When a robot joint brakes, the cam of its gear is pushed along its hub toward a circlip. The two must not rub on each other, because the cam shifts sideways by up to 0.2 mm in every turn while the circlip stays with the hub. This part goes between them.

The hub is a 22 mm steel shaft. The circlip's ears reach 14.7 mm from its axis. The cam's steel face is flat from 11.5 to 17.2 mm radius, and a bearing race starts beyond that. Between cam and circlip there is 1.3 mm, of which 0.3 should remain as end play.

The push reaches about 180 N at an emergency stop. Everything turns together at up to 6,000 rpm, in grease. Each gear takes one, so 5,000 a year.

Steel on steel would scuff under a motion this small, so the washer is brass, which slides well against both neighbours. It is flat, so one stroke of a compound die cuts hole and outline together, and tumbling takes off the burr that would scratch the cam.

The gap less the end play gives 1.0 mm of thickness. The outside is 30 mm. That covers the circlip's ears even with the washer pushed to one side, and stays clear of the bearing race. The hole is 22.2 mm, so the washer sits loosely on the hub with 0.1 mm all round.

The push of 180 N spreads over about 290 mm² of the cam's face, which is 0.6 MPa.

The part in FreeCAD (millimetres):

```python
"""Thrust washer. Thrust washer between the floating cam and the circlip."""

import FreeCAD as App
import Part
from FreeCAD import Vector

HUB_D = 22
FLOAT = 0.2  # the cam's sideways shift, used here as the hole's play on the hub, on the diameter
WASHER_D = 30
WASHER_T = 1

washer = Part.makeCylinder(WASHER_D / 2, WASHER_T)
hole = Part.makeCylinder((HUB_D + FLOAT) / 2, WASHER_T + 2, Vector(0, 0, -1))

result = washer.cut(hole)
Part.show(result)
```
